Two rows of ten arc magnets, 32 degrees wide with an inner radius of 47 and each 52 long, are glued round a motor's rotor core, and the rows must stand 3 degrees apart so that the motor doesn't cog. The core is a stack of sheets 105 long, 210 to a motor and 1,050,000 a year, pressed on a shaft of 50.05 with a key 14 wide that stands 3.5 above a diameter of 50; it reverses under 67 N m at peak and must never rock on that key. Whoever glues the magnets has no jig, so the core itself should place them.

One sheet should serve both rows, since a second die for the same core would be wasted. Ten nibs, 3 wide and 1 high, stand in the 4-degree gaps between magnets, which are 3.3 mm wide at that radius. The whole ring of nibs is turned 1.5 degrees off the keyway. Half the sheets go on turned over, which puts their nibs 1.5 degrees the other way: 3 in all.

The sheet is 94 across and 0.5 thick, stamped in a progressive die from M400-50A strip with bonding varnish. The bore is 50, held to -0.05 / +0.03, so even the widest one is tight on the shaft and the key isn't hammered by reversals. The keyway is 3.8 deep, 0.3 clear over the key, so the bore alone centres the core.

The part in OpenSCAD (millimetres):

```openscad
// Rotor lamination. Its nibs stand half the stagger off the keyway; the sheets of the rear row are turned over, and so give the other half.

$fn = 360;

SHEET_T = 0.5;
CORE_OD = 94;
CORE_SEAT_D = 50;
POLES = 10;
STAGGER = 3;
NIB_W = 3;  // between the magnets, to place them
NIB_H = 1;
NIB_R = 0.3;
CORE_KEY = [14, 9, 100];  // DIN 6885 A: width, height, length
CORE_KEYWAY_H = 3.8;

eps = 0.01;

module rounded(radius) {
    offset(r = radius) offset(delta = -radius) children();
}

module rotor_keyway() {
    top = CORE_SEAT_D / 2 + CORE_KEYWAY_H;
    half = CORE_KEY[0] / 2 + 0.02;
    rounded(0.4)
        translate([CORE_SEAT_D / 4, -half])
            square([top - CORE_SEAT_D / 4, 2 * half]);
}

module sheet() {
    linear_extrude(height = SHEET_T)
        difference() {
            union() {
                circle(d = CORE_OD);
                for (i = [0 : POLES - 1])
                    rotate(180 / POLES + STAGGER / 2 + i * 360 / POLES)
                        translate([CORE_OD / 2, 0])
                            rounded(NIB_R)
                                square([2 * NIB_H, NIB_W], center = true);
            }
            circle(d = CORE_SEAT_D);
            rotor_keyway();
        }
}

sheet();
```
